A wind turbine's cable runs down inside its steel mast. Design what carries the cable's weight, so that its sockets can't fall down the tube when the turbine is unplugged.

Heights are below the tube's top end.
- Tube: 51 mm outside, 45 mm bore. Above its end is a space 4 mm high and 51.3 mm across, shut by the turbine's flange.
- A cable gland, 28 mm across corners, hangs from that flange on the axis and reaches 23 mm down.
- Three plugs hang at 166 mm, 120° apart, their centres 11 mm from the axis. Their tails need 115 mm more, and a coil of slack another 250 mm. The cable must be held below that.
- Load: three wires of 45 g/m. On a 10 m mast that is 1.4 kg, or 14 N.

It must drop in from above without tools. The place is damp, from -30 to +60 °C. We need 20,000 a year.

The load is only 14 N, but it must hang more than 531 mm down (166 + 115 + 250) and leave the middle of the tube free. One bent wire does that without a joint. Stainless 304 needs no coating in the damp.

The wire is 3 mm thick, so its ring lies on the tube's 3 mm wall and fits the 4 mm space under the flange. The ring's centre line has a radius of 24 mm, the middle of that wall. It runs through 290°. The line between its ends then passes 19.7 mm from the axis and the stem hangs at 17.7 mm in that direction, so the load doesn't tip the ring.

From the ring the wire turns inward and down. The 600 mm stem stands 18 mm from the axis, clear of the gland and between two plugs. At the foot it turns back up in a hook with a 15 mm end, which keeps the cable ties from sliding off.

About 10 mm of overhang gives 14 × 10 = 140 N·mm, or 53 MPa in the wire.

The part in OpenSCAD (millimetres):

```openscad
// Cable hanger. Hangs in the pole's mouth and carries the pole cable below its plugs and its slack
// z points up from the ring's centre line, which lies 1.5 mm above the tube's top end.

$fn = 96;
eps = 0.01;

HANGER_WIRE = 3;
HANGER_R = 24;
HANGER_ARC = 290;
HANGER_BEND = 4.5;
HANGER_L = 600;
HANGER_BENDS = [
    [0, 0, HANGER_ARC, HANGER_R],
    [0, 0, 60, HANGER_BEND],
    [1, -90, 90, HANGER_BEND],
    [HANGER_L, 135, 180, HANGER_BEND]
];  // feed, turn, angle, radius
HANGER_HOOK = 15;

// Straight wire along y
module straight(from, to) {
    translate([0, from, 0])
        rotate([-90, 0, 0])
            cylinder(d = HANGER_WIRE, h = to - from);
}

// Wire bent from +y toward -x
module arc(angle, radius) {
    translate([-radius, 0, 0])
        rotate_extrude(angle = angle)
            translate([radius, 0])
                circle(d = HANGER_WIRE);
}

// The wire from bend i on: an open ring about z, a stem down the pole's wall, and a hook.
module hanger_wire(i = 0) {
    if (i < len(HANGER_BENDS)) {
        feed = HANGER_BENDS[i][0];
        turn = HANGER_BENDS[i][1];
        angle = HANGER_BENDS[i][2];
        radius = HANGER_BENDS[i][3];

        // The straight runs a little into the bends on both its ends
        if (i > 0)
            straight(-eps, feed + eps);

        translate([0, feed, 0])
            rotate([0, turn, 0]) {
                arc(angle, radius);
                translate([-radius, 0, 0])
                    rotate([0, 0, angle])
                        translate([radius, 0, 0])
                            hanger_wire(i + 1);
            }
    } else {
        straight(-eps, HANGER_HOOK);
    }
}

translate([HANGER_R, 0, 0])
    hanger_wire();
```
